Under a hull-cleaning robot, water and loosened weed enter a filter bag through this removable part. Datum: the centre of the belly opening, on the belly's underside; up is positive.

- Opening: 216 x 42 mm.
- The bag's mouth has a flat ring, 1 mm thick, 226 x 48 mm outside and 211 x 37 mm inside with 4.5 mm corners. It must be trapped against the belly.
- Two turn buttons hold the part up. Their top faces are at -3.5 mm, and they reach in to 103 mm from the centre at both ends.
- Two rubber flaps, 1.5 mm thick and 92 x 32 mm, lie on a flat seat at +14 mm, centred 56 mm to each side and 2 mm forward. A strip of the same rubber, 204 x 8 mm and centred 14 mm back, joins them as their rear edge. Steel bars, 7 x 1.5 mm, clamp it, each with a 2.9 mm screw 96 mm out and 14 mm back, from which the bar runs 89.5 mm inward to a round end.
- A bag support bolts on at the centre with M6.
- Inlet area: at least 3,500 mm².
- Suction up to 0.1 bar. 300 a year.

Plate, collar and valve seat in one piece call for a moulding, here in ASA with walls of 2.5 mm, parted at the plate's underside.

The plate is 226 x 48 mm, as large as the bag's ring. It fills the 2.5 mm between ring and buttons, and the buttons lap each end by 10 mm. The collar, 211 x 37 mm, pushes through the ring and centres the bag. It is hollow below, so water reaches the seat freely.

Two inlets of 86 x 23 mm give about 3,900 mm². They lie 3.5 mm forward of the centre, which leaves a solid strip behind them for the clamped edge of the flaps.

Each bar gets two screws, 96 mm and 10 mm out and both 14 mm back. Each screw enters a boss with a stub 1.2 mm high. The bar stops on the stubs, so the 1.5 mm rubber is squeezed by a fifth there and no more; between them the bar bows a little and squeezes less. With the outer screw alone, the bar's inner end would be free: the 20 N of suction on one inlet, spread along the bar, would bend that end up by about 4 mm. Held at both ends, the bar gives about 0.4 mm in the middle. That is more than the squeeze of 0.3 mm, so at full suction the rubber is loose there by about 0.1 mm. Water that slips under it still ends in the bag, and the bar springs back when the suction stops. The holes to match are asked of the designers of bar and rubber: a second 2.9 mm screw and its 3.2 mm hole in each bar, 86 mm from the first, and a 5.2 mm hole in the rubber for each inner stub.

When weed blocks the inlets, the suction acts on the collar's whole 7,800 mm²; open, they leave about 3,900 mm². At 0.1 bar, about 78 N or 39 N press the holder up into the belly, so suction helps the buttons either way. A 6.6 mm hole takes the M6 screw.

CAD program (CadQuery, mm):

```python
"""Filter holder. The belly plate, with a collar for the bag and a seat for the valve.

The belly's underside, the brief's datum, is at z = 16 here.
"""

import math
import cadquery as cq

DRAFT = 0.6  # degrees, on moulded walls
SLOPE = math.tan(math.radians(DRAFT))
SIDES = (-1, 1)  # left, right
FLOOR_Z = 16
HATCH_HALF = 108
HATCH_WIDTH = 42
HOLDER_WALL = 2.5
VALVE_Z = 30
ROD_Y = -14
ROD_X = 96
ROD_END_X = 10  # the screw at each rod's inner end
HEM_RING = 1
ROD_SEAT = 1.2
ROD_SEAT_D = 5
PLATE_Z, PLATE_LENGTH, PLATE_WIDTH = FLOOR_Z - HEM_RING - HOLDER_WALL, 2 * HATCH_HALF + 10, HATCH_WIDTH + 6
COLLAR_HALF, COLLAR_WIDTH, COLLAR_ROUND = HATCH_HALF - 2.5, HATCH_WIDTH - 5, 4.5
INLET_X, INLET_Y, INLET_LENGTH, INLET_WIDTH = 56, 3.5, 86, 23


def pegs(radius, height, z):
    """Round bosses or core pins with draft at the rods' ends, from their roots on z; a negative height hangs."""
    peg = cq.Solid.makeCone(
        radius, radius - abs(height) * SLOPE, abs(height), cq.Vector(0, 0, 0), cq.Vector(0, 0, height)
    )
    return (
        cq.Workplane("XY", origin=(0, 0, z))
        .pushPoints([(side * x, ROD_Y) for side in SIDES for x in (ROD_X, ROD_END_X)])
        .eachpoint(lambda loc: peg.moved(loc))
    )


def tapered(length, width, radius, root, tip):
    """A block with round corners that narrows by the draft from height root to height tip."""
    return (
        cq.Workplane("XY", origin=(0, 0, root))
        .placeSketch(cq.Sketch().rect(length, width).vertices().fillet(radius))
        .extrude(tip - root, taper=DRAFT)
    )


def collar_room():
    """The hollow under the valve seat, less the bosses of the two rods."""
    return tapered(
        2 * (COLLAR_HALF - HOLDER_WALL), COLLAR_WIDTH - 2 * HOLDER_WALL, 2, PLATE_Z, VALVE_Z - HOLDER_WALL
    ).cut(pegs(3.2, -9.5, VALVE_Z))


inlets = (
    cq.Workplane("XY", origin=(0, 0, VALVE_Z))
    .pushPoints([(-INLET_X, INLET_Y), (INLET_X, INLET_Y)])
    .rect(INLET_LENGTH, INLET_WIDTH)
    .extrude(-HOLDER_WALL)
    .edges("|Z")
    .fillet(3)
)
centre_hole = cq.Workplane("XY", origin=(0, 0, VALVE_Z)).circle(3.3).extrude(-HOLDER_WALL)

holder = (
    tapered(PLATE_LENGTH, PLATE_WIDTH, 4, PLATE_Z, PLATE_Z + HOLDER_WALL)
    .union(tapered(2 * COLLAR_HALF, COLLAR_WIDTH, COLLAR_ROUND, PLATE_Z + HOLDER_WALL, VALVE_Z))
    .cut(collar_room())
    .cut(inlets)
    .cut(centre_hole)
    .union(pegs(ROD_SEAT_D / 2, ROD_SEAT, VALVE_Z))  # the rods stop here, with the rubber squeezed by a fifth
    .cut(pegs(1.17, -8.8, VALVE_Z + ROD_SEAT))
)

result = holder
```
